The fixed half of a small brushless motor needs a body that carries the winding and the rotor's bearings. The motor lifts a quadcopter at up to 30,000 rpm. Heights count from the face it stands on.

- Mounting: four M3 screws from below on a 16 mm circle. They reach 3 mm above the face.
- Bearings, 4 × 9 × 4 mm: from 2.5 to 6.5 mm and from 9.5 to 13.5 mm. The rotor pulls the lower one upward with 15 N.
- Stator: 11.04 mm bore, 6 mm high, underside at 6.5 mm. Its winding hangs down to 4.3 mm. Peak torque 0.2 N m.
- Rotor: a ring 29 mm across, whose lower edge turns at 4.8 mm.
- Three leads leave at one side, and cooling air must enter from below.
- A hard landing pushes the base up with 100 N.
- 12,000 a year; low mass.

Both bearings must share one axis, so the base is a turned part, in 7075-T6 for strong threads at low mass. A 26 mm flange, 3 mm thick, takes the four screws in M3 threads. They end flush with its top, 1.3 mm below the winding, and the rotor's ring clears it by 1.8 mm.

A tube 11 mm across rises from the flange, thicker at its foot, where a step at 6.5 mm seats the stator. The stator is bonded on. Peak torque loads the bond with 200 / 5.5 / (π × 11 × 6) = 0.18 MPa, so no key is needed.

Inside, a shoulder of 7.8 mm bore separates the bearings and takes the rotor's pull from the lower one. The seats are bored 0.012 mm under the bearings' 9 mm for a light press, one from each end. Four milled notches, 7 mm wide, let air in, and the leads leave by one of them.

CAD program (build123d, mm):

```python
"""Motor base."""

import math
from build123d import *

UP = (Align.CENTER, Align.CENTER, Align.MIN)
SIDES = (-1, 1)
MOTOR_HOLES = 16  # standard pattern, M3, across opposite holes
BASE_D, BASE_T, BASE_NOTCH, BASE_NOTCH_R = 26, 3, 7, 11
TUBE_D, TUBE_FOOT_D, TUBE_SHOULDER_D = 11, 12.5, 7.8
BEARING_D = 9
BEARING_W = 4
BEARING_Z = (2.5, 9.5)
BEARING_SEAT = BEARING_D - 0.012
TUBE_TOP = BEARING_Z[1] + BEARING_W
STATOR_Z = 6.5
LEAD_IN = 0.3


def square(side, y=0):
    return [(i * side / 2, y + j * side / 2) for j in SIDES for i in SIDES]


MOTOR_SCREWS = square(MOTOR_HOLES / math.sqrt(2))


def turned(profile):
    """A half section through (radius, height) points, to revolve about Z."""
    return Face(Wire.make_polygon([(r, 0, z) for r, z in profile]))


seat, tube, c = BEARING_SEAT / 2, TUBE_D / 2, LEAD_IN
low, high = BEARING_Z[0] + BEARING_W, BEARING_Z[1]
with BuildPart() as base:
    revolve(turned([(seat + c, 0), (BASE_D / 2 - c, 0), (BASE_D / 2, c), (BASE_D / 2, BASE_T - 1), (BASE_D / 2 - 1, BASE_T),
                    (TUBE_FOOT_D / 2, BASE_T), (TUBE_FOOT_D / 2, STATOR_Z), (tube, STATOR_Z), (tube, TUBE_TOP - c), (tube - c, TUBE_TOP),
                    (seat + c, TUBE_TOP), (seat, TUBE_TOP - c), (seat, high), (TUBE_SHOULDER_D / 2, high), (TUBE_SHOULDER_D / 2, low),
                    (seat, low), (seat, c)]), Axis.Z)
    with BuildSketch():  # cooling notches; the leads leave by the one that faces the body
        with PolarLocations(BASE_NOTCH_R + 3, 4):
            SlotCenterToCenter(6, BASE_NOTCH)
    extrude(amount=BASE_T, mode=Mode.SUBTRACT)
    with Locations(*MOTOR_SCREWS):
        Cylinder(3 / 2, BASE_T, align=UP, mode=Mode.SUBTRACT)  # M3

result = base.part
```
